Lying on top of a quadcopter's four arm roots, this plate clamps them from above and is the floor of the electronics bay. From the craft's centre, with y aft, the arms leave on the diagonals, 14.4 mm wide; M3 screws from below end in the plate at (±21.6, ±18.7), others at (±15.25, ±15.25) must be held here and run on up to carry the circuit boards, and four posts stand on it at (±14.5, ±27), each with an M3 screw passing through. A 10 mm capacitor hangs through its level on the centre line from y 19 to 35 with its leads at the front end, a receiver with a 12 x 3 mm foot stands at y -45, turned 35 degrees, each motor lifts 17.8 N at 125 mm from the centre, and 2,000 plates are needed a year.

Two thousand flat plates with many holes suit routing from sheet. I take 3 mm phenolic laminate, which cannot short the boards above it.

Four lobes, 13.8 mm wide, follow the arms out to 42 mm and shorten each motor's lever to 83 mm. The eight holes for screws that end or are held here are 4.2 mm, for press nuts, so no loose nut has to be held under the boards. The four post holes are 3.2 mm clearance holes.

A notch 15.6 mm wide lets the capacitor through with 2.8 mm a side, and starts 4.5 mm ahead of the can so that its leads can bend. A narrow nose carries the receiver. The large window saves mass, but leaves a bridge only 4.5 mm wide before the notch. I estimate that the plate yields at 19 to 22 N per motor, so it needs a load test first.

The part in build123d (millimetres):

```python
"""Counter plate."""

import math
from build123d import *

PLATE_T = 3
M3_CLEAR = 3.2
STACK = 30.5  # flight stack standard, M3
POST_X, POST_Y = 14.5, 27
ARM_SCREW = (28.5, -2)
ARM_ROOT_HALF = 7.2
LOBE_END = 42
PRESS_NUT_HOLE = 4.2
HOLE_CHAMFER = 0.3  # leads the screws into the plates
CAPACITOR_Y = 19


def outline(corners, radius=0.0, plane=Plane.XY):
    """A face through corners (a, b) or (a, b, radius), facing along the plane's normal."""
    if sum(p[0] * q[1] - q[0] * p[1] for p, q in zip(corners, corners[1:] + corners[:1])) < 0:
        corners = corners[::-1]
    turns = []
    for before, here, after in zip(corners[-1:] + corners[:-1], corners, corners[1:] + corners[:1]):
        p, r = Vector(*here[:2]), here[2] if len(here) > 2 else radius
        a, b = (Vector(*before[:2]) - p).normalized(), (Vector(*after[:2]) - p).normalized()
        half = math.acos(max(-1, min(1, a.dot(b)))) / 2
        back = r / math.tan(half)
        turns.append((p + a * back, p + (a + b).normalized() * (r / math.sin(half) - r), p + b * back) if back > 1e-4 else (p, None, p))
    edges = []
    for (start, middle, end), (following, _, _) in zip(turns, turns[1:] + turns[:1]):
        if middle is not None:
            edges.append(Edge.make_three_point_arc(start, middle, end))
        if (following - end).length > 1e-6:
            edges.append(Edge.make_line(end, following))
    return plane.from_local_coords(Face(Wire(edges)))


def about_y(half):
    return half + [(-p[0], *p[1:]) for p in half[::-1] if p[0]]


def on_arm(angle, along, across, *more):
    c, s = math.cos(math.radians(angle)), math.sin(math.radians(angle))
    return (along * c - across * s, along * s + across * c, *more)


def corners_of(x, y, centre=0):
    return [(-x, centre - y), (x, centre - y), (x, centre + y), (-x, centre + y)]


def hole_rims(part, z):
    """The mouths of a plate's round holes on its face at that height."""
    return part.edges().filter_by(GeomType.CIRCLE).filter_by(lambda e: e.is_closed and abs(e.arc_center.Z - z) < 1e-6)


STACK_HOLES = corners_of(STACK / 2, STACK / 2)
POST_HOLES = corners_of(POST_X, POST_Y)
ARM_HOLES = corners_of(*on_arm(45, *ARM_SCREW))


def lobes(half):
    """The right-hand front and rear lobes of a plate, from half a lobe's corners (along, across, radius)."""
    whole = [(u, -v, r) for u, v, r in half] + half[::-1]
    return [on_arm(-45, *p) for p in whole] + [(23, -12, 5), (23, 12, 5)] + [on_arm(45, *p) for p in whole]


half = [(7, -51, 2), (10, -33, 3), (20, -31.5, 2), *lobes([(LOBE_END, ARM_ROOT_HALF - 0.3, 1.5)]), (20, 31.5, 2), (7.8, 32, 1.5), (7.8, CAPACITOR_Y - 4.5, 2)]
with BuildPart() as plate:
    with BuildSketch():
        add(outline(about_y(half)))
        add(outline(about_y([(6, -36), (9.5, -14), (17, -6), (17, 5), (9, 10)]), 3), mode=Mode.SUBTRACT)
        with Locations(*POST_HOLES):
            Circle(M3_CLEAR / 2, mode=Mode.SUBTRACT)
        with Locations(*STACK_HOLES, *ARM_HOLES):
            Circle(PRESS_NUT_HOLE / 2, mode=Mode.SUBTRACT)
    extrude(amount=PLATE_T)
    chamfer(hole_rims(plate, 0), HOLE_CHAMFER)

result = plate.part
```
